- Closes the rear of a robot joint over its electronics, and comes off for service.
- Needed: 3,000 a year.
- Datum: joint axis z, with the housing's side branch along +x.
- Housing rim: 154 across, on a plane through z 51 that rises 20° toward +x. A foam gasket on it, 3 thick, is to be squeezed to 2.
- Inside the rim a cast collar, 145 across, stands 3 above it.
- Three posts with M3 threads end at z 99.1, on a 72 circle at 30°, 150° and 270°.
- A circuit board, 116 across, has its top at z 71.1, with plugs and wires above it.
- A stick-on badge, 87.6 across and 1 thick, hides the screws and must peel off.
- Knocks from people and trolleys, splashes, daily disinfectant.

At 3,000 a year a mould pays, and ABS takes knocks and needs no paint. The shell is 2.5 mm thick and domed, with its crown at z 108; only the floor of the dish in the crown is thinner, 2 mm, and 1.2 mm under the notch. Its edge is cut 2 mm above the housing's rim and parallel to it, which squeezes the gasket by a third. The wall stays more than 1 mm clear of the collar, so scatter in the casting doesn't lift the cap.

Three bosses reach down to the posts. Each leaves 2 mm of plastic under the screw's head, and boss and well are tapered to leave the mould. The wells open into a dish whose floor is 3.5 mm below the crown, so the badge lies 2.5 deep, out of the way of scrapes. It also seals the wells. A notch 0.8 deep, half under the badge's edge, lets a blade lift it.

The part in build123d (millimetres):

```python
"""Large cap."""

import math
from types import SimpleNamespace as Sizes
from build123d import *

RUN_GAP = 1  # between a housing's mouth and the next link
CAP_WALL = 2.5
BOARD = 1.6
LARGE_SEAM = Sizes(r=75.5, spigot=68.5, seat=14, row=7.7, screw=(5, 12), count=12)  # spigots and screws
SLANT = 20  # the rim falls away from the branch
GASKET_SQUEEZED = 2
DISH, BADGE = 2.5, 1  # depth of the crown's dish, and the disc in it that hides the screws
PRY_NOTCH = (4, 6, 0.8)  # half of it lies under the disc's edge
POST_ANGLES = (30, 150, 270)  # board and cap to encoder bracket
TUBE_SEAT = 8
TUBE_STEP = 0.5
BEARING_WIDTH, BEARING_FLOAT, BEARING_LIP = 4, 0.5, 1.5  # the float takes up the stack's scatter
PLATE, READER, RING, AIR, SPACER = 4, 4, 5, 0.5, 15  # encoder stack; each ring lies on a shoulder and has a set screw
BRACKET_PILOT = 1.5
TRUNK = Sizes(name="Trunk", hole=12, bore=6.9, wire="AWG20 PTFE flex", clamps=(3, 3, 2), amps=30)


def module(**sizes):
    """One size of joint, with the heights of its stack."""
    s = Sizes(**sizes)
    s.flange_top = RUN_GAP - s.mouth
    s.flange_face = -s.mouth - RUN_GAP - s.seam.seat - 1
    s.out_z = s.flange_top - s.sink
    s.race_z = s.out_z + s.gear.out_length
    s.gear_z = s.race_z + s.gear.length
    s.input_z = s.gear_z + s.gear.input_length
    s.seat_z = s.gear_z + s.carrier_flange
    s.stack_z = s.gear_z + s.motor.setback + s.motor.winding
    s.stack_top = s.stack_z + s.motor.stack
    s.floor_z = s.stack_top + s.motor.winding + 1.5
    s.back_z = s.floor_z + BEARING_WIDTH + BEARING_FLOAT + BEARING_LIP
    s.foot_z = s.back_z - BRACKET_PILOT
    s.plate_z = s.back_z + s.bracket.height
    s.reader_z = s.plate_z + PLATE
    s.board_z = s.reader_z + SPACER
    s.post_top = s.board_z + BOARD + s.post
    s.web_z = min(s.flange_face, s.out_z - s.gear.boss_length - 3.5)
    s.flange_floor = s.out_z - s.gear.boss_length - 0.5
    s.tube_z = min(s.web_z - 2, s.flange_floor - TUBE_SEAT)
    s.out_ring_z = s.reader_z + READER + AIR
    s.tube_top = s.out_ring_z + RING + 0.5
    s.dish_floor = s.crown - DISH - BADGE
    s.winding_room = s.motor.r - s.motor.rim + 1
    s.lead_r = s.winding_room - s.motor.lead_hole / 2 - 0.2
    s.hub_top = s.input_z + s.hub_screw[1] - 5 if s.gear.input_bolts else s.stack_top + 2
    s.flats_z = s.back_z + s.brake.length - 7
    s.ring_z = s.reader_z - AIR - RING
    s.ring_bore, s.out_ring_bore = s.journal - 1.5, s.tube_bearing[0] - TUBE_STEP
    s.out_depth = s.gear.out_clear + s.gear.out_thread
    s.out_head_z = s.out_z - s.out_grip
    s.brake_head_z = s.back_z + s.brake.screw[1] - s.brake.screw[0] - 2
    return s


LARGE = module(
    name="Large", r=77, mouth=79, crown=108, rim=51, dish=44, seam=LARGE_SEAM, sink=0, out_grip=9,
    gear=Sizes(size=32, r=73.5, flange=12, race=71, length=32, bolts=66, screw=(5, 50), out=57.5, out_length=19, out_bolts=50,
               out_screw=(5, 35), out_places=16, out_clear=20.5, out_thread=8, boss=37.5, boss_length=7.5, bore=18, input=22.5, input_length=7, input_boss=0,
               input_bolts=20.25, rated=281, peak=433, grams=(2400, 1650, 450)),
    motor=Sizes(r=57.5, stack=33, winding=6.5, gap=43.5, bore=36, rim=2.8, slots=24, poles=28, setback=2, lead_hole=10,
                torque=5.6, peak=8.6, rpm=2100, grams=(725, 400, 470)),
    brake=Sizes(r=42, length=19.5, bolts=37, screw=(4, 20), torque=5, ohms=210, grams=(560, 50)),
    carrier=60.5, carrier_flange=6, seat_flange=13, journal=15, bearing=18.5, shaft_bore=12, tube=11, tube_wall=2.5, tube_bearing=(10, 13.5),
    bracket=Sizes(bore=48.5, r=51, height=22, screws=52, heat_pad=True), lead_angle=143, buses=dict(tube=TRUNK, window=TRUNK),
    ring=22, post=28, post_circle=36, board=58, window=(44, 9, 56), hub_screw=(3, 40), hub_holes=12)
LARGE.plugs = dict(tube_power=(-41, -4, 90), window_power=(26, -33, 180), motor=(-12.5, 34, -90), brake=(0, -48, 0), encoder=(-28, -36, 0),
                   tube_control=(-6, -20, 0), window_control=(24, 6, 0))
DRAFT = 2
KEY_HOLE = 15.5
LAMP_WINDOW = 4
LAMP_ANGLE = 90
UP = (Align.CENTER, Align.CENTER, Align.MIN)
DOWN = (Align.CENTER, Align.CENTER, Align.MAX)


def polar(r, angle, z=0):
    return Vector(r * math.cos(math.radians(angle)), r * math.sin(math.radians(angle)), z)


def spaced(count, start=0):
    return [start + k * 360 / count for k in range(count)]


def broken(corners):
    """An outline from its corners; a third number chamfers that corner, or leaves it sharp for the caller to round if it is negative."""
    corners = [c for c, last in zip(corners, corners[-1:] + corners) if c[:2] != last[:2]]
    points = []
    for before, corner, after in zip(corners[-1:] + corners, corners, corners[1:] + corners[:1]):
        if len(corner) == 2 or corner[2] < 0:
            points.append(corner[:2])
            continue
        for other in (before, after):
            share = corner[2] / math.dist(corner[:2], other[:2])
            points.append(tuple(c + (o - c) * share for c, o in zip(corner[:2], other[:2])))
    return points


def half_section(corners, plane=Plane.XZ):
    """The sketch of a round piece, from (radius, z) corners."""
    with BuildSketch(plane) as sketch:
        with BuildLine():
            Polyline(*broken(corners), close=True)
        make_face()
        for r, z, size in (c for c in corners if len(c) > 2 and c[2] < 0):
            fillet(sketch.vertices().sort_by_distance((r, z, 0))[0], -size)
    return sketch.sketch


def rim_plane(s, lift=0):
    return Plane((0, 0, s.rim), x_dir=Vector(1, 0, 0).rotate(Axis.Y, -SLANT), z_dir=Vector(0, 0, 1).rotate(Axis.Y, -SLANT)).offset(lift)


def cap_body(s, wall=0):
    """From the slanted round rim to a level crown that is a little square; with wall, the room inside."""
    rails, top = [], s.crown - wall
    for turn in spaced(24):
        foot = polar(s.r - wall, turn, s.rim - 2 - wall)
        foot += Vector(0, 0, foot.X * math.tan(math.radians(SLANT)))
        shoulder = s.r * (0.91 - 0.025 * math.cos(math.radians(4 * turn))) - wall
        poles = [foot, polar(s.r - wall - 0.03 * (top - foot.Z), turn, (foot.Z + top) / 2), polar(shoulder + 0.02 * s.r, turn, top - 0.06 * s.r + wall / 2),
                 polar(shoulder, turn, top - 0.3), polar(s.dish + 5, turn, top)]
        rails.append([sum((p * math.comb(4, n) * t ** n * (1 - t) ** (4 - n) for n, p in enumerate(poles)), Vector()) for t in (k / 14 for k in range(15))])
    return Solid.make_loft([Wire([Edge.make_spline(list(points), periodic=True, parameters=list(range(25)))]) for points in zip(*rails)])


def cap_inside(s, panel=False):
    """The dish's underside and three screw bosses."""
    under, foot = s.dish_floor - CAP_WALL + 0.5, s.post_top + panel * BOARD
    with BuildPart() as inside:
        revolve(half_section([(0, under), (s.dish + 2, under), (s.dish + 7, s.crown - 1.5), (0, s.crown - 1.5)]))
        with Locations(*(polar(s.post_circle, a, foot) for a in POST_ANGLES)):
            Cone(4.7, 5, under + 1 - foot, align=UP)
    return inside.part


def cap_outside(s, panel=False):
    """The dish, the badge's seat with its pry notch, the screws' wells and the openings for keys and lamps."""
    foot = s.post_top + panel * BOARD
    with BuildPart() as outside:
        revolve(half_section([(0, s.dish_floor), (s.dish, s.dish_floor), (s.dish + 0.1, s.crown - DISH), (s.dish + 5.7, s.crown + 1), (0, s.crown + 1)]))
        with Locations(*(polar(s.post_circle, a, foot + 2) for a in POST_ANGLES)):
            Cone(3.1, 3.4, s.dish_floor - foot - 1.5, align=UP)
            Cone(1.65, 1.75, 2, align=DOWN)
        with BuildSketch(Plane.XY.offset(s.dish_floor - PRY_NOTCH[2])), Locations((-s.dish, 0)):
            RectangleRounded(*PRY_NOTCH[:2], 1)
        extrude(amount=DISH + BADGE + PRY_NOTCH[2], taper=-DRAFT)
        if panel:
            with Locations((0, 0, s.dish_floor)):
                Cone(KEY_HOLE, KEY_HOLE + 0.1, CAP_WALL - 0.5, align=DOWN)
                with PolarLocations(s.post_circle, 3, LAMP_ANGLE):
                    Cone(LAMP_WINDOW / 2, LAMP_WINDOW / 2 + 0.1, CAP_WALL - 0.5, align=DOWN)
    return outside.part


LARGE.leads = Sizes(phase="AWG12 PTFE", pitch=3, amps=23,  # with the free lengths
                    free=dict(motor=75, brake=80, encoder=60, tube_power=55, window_power=54, tube_control=47, window_control=50, window=80))
s = LARGE
panel = False

with BuildPart() as cap:
    add(cap_body(s))
    add(cap_body(s, CAP_WALL), mode=Mode.SUBTRACT)
    split(bisect_by=rim_plane(s, GASKET_SQUEEZED), keep=Keep.TOP)
    add(cap_inside(s, panel))
    add(cap_outside(s, panel), mode=Mode.SUBTRACT)

result = cap.part
```
